Two of these jaws face each other on a gripper, on pivots 16.5 mm apart, and each swings outward by 90° from parallel, and inward by 2° when nothing is gripped; 10,000 are needed a year. The pivot shaft is 25.9 mm long, with flats 5.65 mm apart on its last 2.6 mm and, in each end, a 4 mm seat and M3 thread for a shoulder screw with a 5.5 mm head. Between the jaw's sides stands a housing 20.5 mm wide, of 11 mm radius about the pivot. With the jaw open, a ledge 18.7 mm wide lies 5 mm below the pivot, reaching 18.2 mm out, and a cover lies 7.5 mm below. Large fingers mount on the end, on two M5 screws 27 mm apart with 7 mm sleeves standing 1.5 mm proud; 15 mm wide fingers mount on the inner face, on two M3 countersunk screws 10 mm apart. Loads: 60 N lengthwise, 4 N m sideways, 3.2 N m about its length, 1.3 N m of drive.

Pockets, holes and recesses on every side suit a zinc die casting with slides. Only the fits and threads are machined.

The jaw is a fork, 36 mm wide and 14.4 mm thick, so about 2 mm remains between the pair when parallel, and 1 mm at their ends when they close on nothing. Its legs stand 21 mm apart, and the bridge starts 12.1 mm from the pivot, 1.1 mm outside the housing's radius. A recess in the outer face leaves about 0.7 mm over the ledge when open.

Slots 5.6 mm wide, open at the heel, press over the shaft's flats and carry the drive torque. They cannot hold the jaw lengthwise, so a 4 mm hole in each leg is reamed for a screw's shoulder. The side moment puts 4 / 0.0274 = 146 N on each hole, 26 MPa over the 1.4 mm inside its chamfer. The screw heads sink into hexagonal pockets.

On the end, M5 threads lie under 7 mm seats, 1.7 mm deep. A window in the inner face takes the narrow finger, screwed from outside.

CAD program (FreeCAD, mm):

```python
"""Jaw."""

import math
import FreeCAD as App
import Part
from FreeCAD import Vector

DRAFT_OUT = 0.5
DRAFT_IN = 1
DRAFT_SEAT = 1.5
DRAFT_PIN = 2
STOCK = 0.3  # left on the faces that are machined
EDGE_BREAK = 0.3
SLEEVE_D = 7  # H8, for 7 h7 centring sleeves
JAW_W = 36
JAW_R = 7.2
JAW_H = 21.3
JAW_GAP = 21
BRIDGE_Z = 12.1
LIP_T = 1.8
STEP_Y = -5.1
RECESS_Y = -4.4
RECESS_W = 19.1
RECESS_CORNER_R = 0.9
WINDOW_W = 17.2
WINDOW_CORNER_R = 0.6
WINDOW_Y = 2.4
FINGER_PITCH = 10  # M3 countersunk screws for a finger in the window
FINGER_Z = 15.7
FINGER_HOLE_D = 3.2
FINGER_SINK_D = 6.7
TOP_PITCH = 27  # M5 threads under seats for 7 mm centring sleeves
TOP_M = 5
TOP_DRILL_D = 4.2
TOP_SEAT_DEPTH = 1.7
TOP_THREAD = 8.5  # from the top
TOP_DRILL_DEPTH = 10.5
HEX_AF = 5.8
HEX_FLOOR_X = 14.7
JAW_HOLE_D = 4  # reamed in line for the screws' shoulders
KEYSEAT_W = 5.6
KEYSEAT_SPAN = 26
KEYSEAT_Z = 4.6  # where its floor begins to run out
KEYSEAT_CUTTER_D = 12


def tan(degrees):
    return math.tan(math.radians(degrees))


def polygon_face(points):
    return Part.Face(Part.makePolygon(points + points[:1]))


def along_x(points, reach):
    """A profile of (y, z) points drawn out along x, by the reach each way."""
    return polygon_face([Vector(-reach, y, z) for y, z in points]).extrude(Vector(2 * reach, 0, 0))


def along_y(points, reach):
    """A profile of (x, z) points drawn out along y, by the reach each way."""
    return polygon_face([Vector(x, -reach, z) for x, z in points]).extrude(Vector(0, 2 * reach, 0))


def drafted(points, width, neutral_z, angle):
    """A profile of (y, z) points drawn out along x, with the ends leaning in; it has the width at neutral_z."""
    half = lambda z: width / 2 + (neutral_z - z) * tan(angle)
    low, high = -JAW_H, 2 * JAW_H
    ends = along_y([(-half(low), low), (half(low), low), (half(high), high), (-half(high), high)], JAW_W)
    return along_x(points, JAW_W).common(ends)


def jaw_outside():
    """The jaw's block as cast: the die parts at the height of the pivot, and slides form the two sides."""
    x = -JAW_W / 2
    waist_y = JAW_R * math.cos(math.radians(DRAFT_OUT))
    waist_z = JAW_R * math.sin(math.radians(DRAFT_OUT))
    top = waist_y - (JAW_H - waist_z) * tan(DRAFT_OUT)
    a, b = Vector(x, waist_y, waist_z), Vector(x, top, JAW_H)
    c, d = Vector(x, -top, JAW_H), Vector(x, -waist_y, waist_z)
    profile = Part.Wire([
        Part.LineSegment(a, b).toShape(),
        Part.LineSegment(b, c).toShape(),
        Part.LineSegment(c, d).toShape(),
        Part.Arc(d, Vector(x, 0, -JAW_R), a).toShape(),
    ])
    block = Part.Face(profile).extrude(Vector(JAW_W, 0, 0))
    # all edges but the two along the waist
    edges = [e for e in block.Edges if not (e.BoundBox.XLength > 1 and e.CenterOfMass.z < 1)]
    return block.makeFillet(EDGE_BREAK, edges)


def jaw_gap():
    """The room between the legs, with the recess that clears the ledge when the jaw is open."""
    low, top = -JAW_R - 1, JAW_H - LIP_T
    half = lambda width, z: width / 2 + (BRIDGE_Z - z) * tan(DRAFT_IN)
    floor = lambda y, z: y + (FINGER_Z - z) * tan(DRAFT_PIN)
    seat = drafted([(-2 * JAW_R, BRIDGE_Z - 1), (floor(RECESS_Y, BRIDGE_Z - 1), BRIDGE_Z - 1),
                    (floor(RECESS_Y, top), top), (-2 * JAW_R, top)], RECESS_W, FINGER_Z, DRAFT_PIN)
    # keyseats, cast narrow, with a funnel at the heel
    neck = KEYSEAT_W / 2 - STOCK
    side = [(neck + 1.5, low), (neck, low + 3), (neck - STOCK, KEYSEAT_Z)]
    keyseats = drafted(side + [(-y, z) for y, z in side[::-1]], KEYSEAT_SPAN - 3 * STOCK, 0, DRAFT_SEAT)
    gap = along_y([(-half(JAW_GAP, low), low), (half(JAW_GAP, low), low),
                   (half(JAW_GAP, top), top), (-half(JAW_GAP, top), top)], 2 * JAW_R)
    corners = [e for e in gap.Edges if e.BoundBox.YLength > 1 and e.CenterOfMass.z > top - 0.1]
    gap = gap.makeFillet(RECESS_CORNER_R, corners)
    step = along_x([(floor(STEP_Y, BRIDGE_Z), BRIDGE_Z), (3 * JAW_R, BRIDGE_Z),
                    (3 * JAW_R, JAW_H), (floor(STEP_Y, JAW_H), JAW_H)], JAW_W)
    return gap.cut(step).fuse([seat, keyseats]).removeSplitter()


def jaw_window():
    """The finger window, open to the front."""
    def outline(z):
        inset = (JAW_H - z) * tan(DRAFT_IN)
        x, y, r = WINDOW_W / 2 - inset, WINDOW_Y + inset, WINDOW_CORNER_R - inset
        m = r * (1 - math.sqrt(0.5))
        front = WINDOW_Y + 2 * JAW_R
        a, b, c = Vector(-x, front, z), Vector(-x, y + r, z), Vector(-x + r, y, z)
        d, e, f = Vector(x - r, y, z), Vector(x, y + r, z), Vector(x, front, z)
        return Part.Wire([
            Part.LineSegment(a, b).toShape(),
            Part.Arc(b, Vector(-x + m, y + m, z), c).toShape(),
            Part.LineSegment(c, d).toShape(),
            Part.Arc(d, Vector(x - m, y + m, z), e).toShape(),
            Part.LineSegment(e, f).toShape(),
            Part.LineSegment(f, a).toShape(),
        ])

    return Part.makeLoft([outline(BRIDGE_Z - 1), outline(JAW_H)], True, True)


def jaw_hex_pocket(side):
    """The hexagonal pocket for a jaw screw, with the lead-in of the hole through the leg."""
    def hexagon(length):
        r = (HEX_AF / 2 + length * tan(DRAFT_IN)) / math.cos(math.radians(30))
        x = side * (HEX_FLOOR_X + length)
        points = [Vector(x, r * math.sin(math.radians(a)), r * math.cos(math.radians(a))) for a in range(0, 360, 60)]
        return Part.makePolygon(points + points[:1])

    pocket = Part.makeLoft([hexagon(0), hexagon(JAW_W / 2 - HEX_FLOOR_X + 0.5)], True, True)
    r = JAW_HOLE_D / 2 + EDGE_BREAK
    lead_in = Part.makeCone(r, r - 1, 1, Vector(side * HEX_FLOOR_X, 0, 0), Vector(-side, 0, 0))
    return [pocket, lead_in]


def jaw_finger_holes():
    """Two countersunk holes through the bridge, formed by a slide."""
    r, sink, start, end = FINGER_HOLE_D / 2, FINGER_SINK_D / 2, RECESS_Y - 0.2, WINDOW_Y + 0.5
    throat = r + (WINDOW_Y - RECESS_Y) * tan(DRAFT_IN)
    profile = polygon_face([
        Vector(0, start, 0),
        Vector(sink + RECESS_Y - start, start, 0),
        Vector(throat, RECESS_Y + sink - throat, 0),
        Vector(r, end, 0),
        Vector(0, end, 0),
    ])
    hole = profile.revolve(Vector(0, 0, 0), Vector(0, 1, 0), 360)
    return [hole.translated(Vector(x, 0, FINGER_Z)) for x in (-FINGER_PITCH / 2, FINGER_PITCH / 2)]


def jaw_top_mount():
    """A drilled and threaded hole from the top, with the sleeve's seat and its lead-in."""
    seat, thread, drill = SLEEVE_D / 2, TOP_M / 2, TOP_DRILL_D / 2
    profile = [
        (0, 0),
        (seat + EDGE_BREAK, 0),
        (seat, EDGE_BREAK),
        (seat, TOP_SEAT_DEPTH),
        (thread, TOP_SEAT_DEPTH),
        (thread, TOP_THREAD),
        (drill, TOP_THREAD),
        (drill, TOP_DRILL_DEPTH),
        (0, TOP_DRILL_DEPTH + drill / tan(140 / 2)),
    ]
    face = polygon_face([Vector(r, 0, JAW_H - depth) for r, depth in profile])
    return face.revolve(Vector(0, 0, 0), Vector(0, 0, 1), 360)


def jaw_casting():
    cores = [jaw_window(), *jaw_hex_pocket(1), *jaw_hex_pocket(-1), *jaw_finger_holes()]
    return jaw_outside().cut(jaw_gap()).cut(cores).removeSplitter()


def make_jaw():
    # keyseats for the shaft's flats, open toward the heel
    keyseats = Part.makeBox(KEYSEAT_SPAN, KEYSEAT_W, JAW_H,
                            Vector(-KEYSEAT_SPAN / 2, -KEYSEAT_W / 2, KEYSEAT_Z + KEYSEAT_CUTTER_D / 2 - JAW_H))
    corners = [e for e in keyseats.Edges if e.BoundBox.YLength > 1 and e.CenterOfMass.z > KEYSEAT_Z]
    keyseats = keyseats.makeFillet(KEYSEAT_CUTTER_D / 2, corners)
    # holes for the screws' shoulders
    holes = Part.makeCylinder(JAW_HOLE_D / 2, 2 * JAW_W, Vector(-JAW_W, 0, 0), Vector(1, 0, 0))
    # finger mounts on top
    mounts = [jaw_top_mount().translated(Vector(x, 0, 0)) for x in (-TOP_PITCH / 2, TOP_PITCH / 2)]
    return jaw_casting().cut(keyseats).cut(holes).cut(mounts).removeSplitter()


result = make_jaw()
Part.show(result)
```
